- Spacer between an aluminium finger plate and a free-running roller that grips wheels. Eight a tool, 1,200 a year.
- Datum: the plate's lower face.
- A pin with an 11.97 mm shank passes through spacer and plate. Its shoulder, 15.3 mm across, must clamp up at 6 mm below the datum.
- The plate's hole is 12 mm, 12.8 mm at its mouth.
- The pin's M10 nut is tightened to 25 N m, about 12.5 kN.
- Just below, with 0.2 mm of play, turns a bronze roller core with a 16 mm bore. Its end face may rub on the spacer when a wheel is pushed upwards.
- The roller's soft tread begins outside 40 mm and must not be touched.
- Wet with coolant, among chips.

The clamping force sizes this ring. The pin's shoulder bears on only 67 mm² round the hole, so 12.5 kN makes about 185 MPa there. C45 steel takes that.

The aluminium above needs a wider seat. With 28 mm outside and a 0.8 mm chamfer on the upper edge, the ring presses on the plate over about 419 mm², or 30 MPa. The same diameter gives the roller's core a rubbing face from 16 to 28 mm, well inside the tread.

The thickness of 6 mm sets the roller's height, so the ring is turned and then faced to size. The hole is 12.2 mm: it only has to pass the shank, since the plate's own hole locates the pin. The ring is blackened against the coolant.

CAD program (CadQuery, mm):

```python
"""Roller collar. Its lower face, on the pin's shoulder, is z = 0; the plate's lower face, the brief's datum, is z = 6."""

import cadquery as cq

EDGE = 0.8  # chamfer on the ring's upper edge

COLLAR_D, COLLAR_THICK = 28, 6  # sets the roller's height
SHANK_D = 12

result = (
    cq.Workplane("XY")
    .circle(COLLAR_D / 2)
    .extrude(COLLAR_THICK)
    .faces(">Z")
    .edges()
    .chamfer(EDGE)
    .faces(">Z")
    .workplane(origin=(0, 0, COLLAR_THICK))
    .hole(SHANK_D + 0.2)
)
```
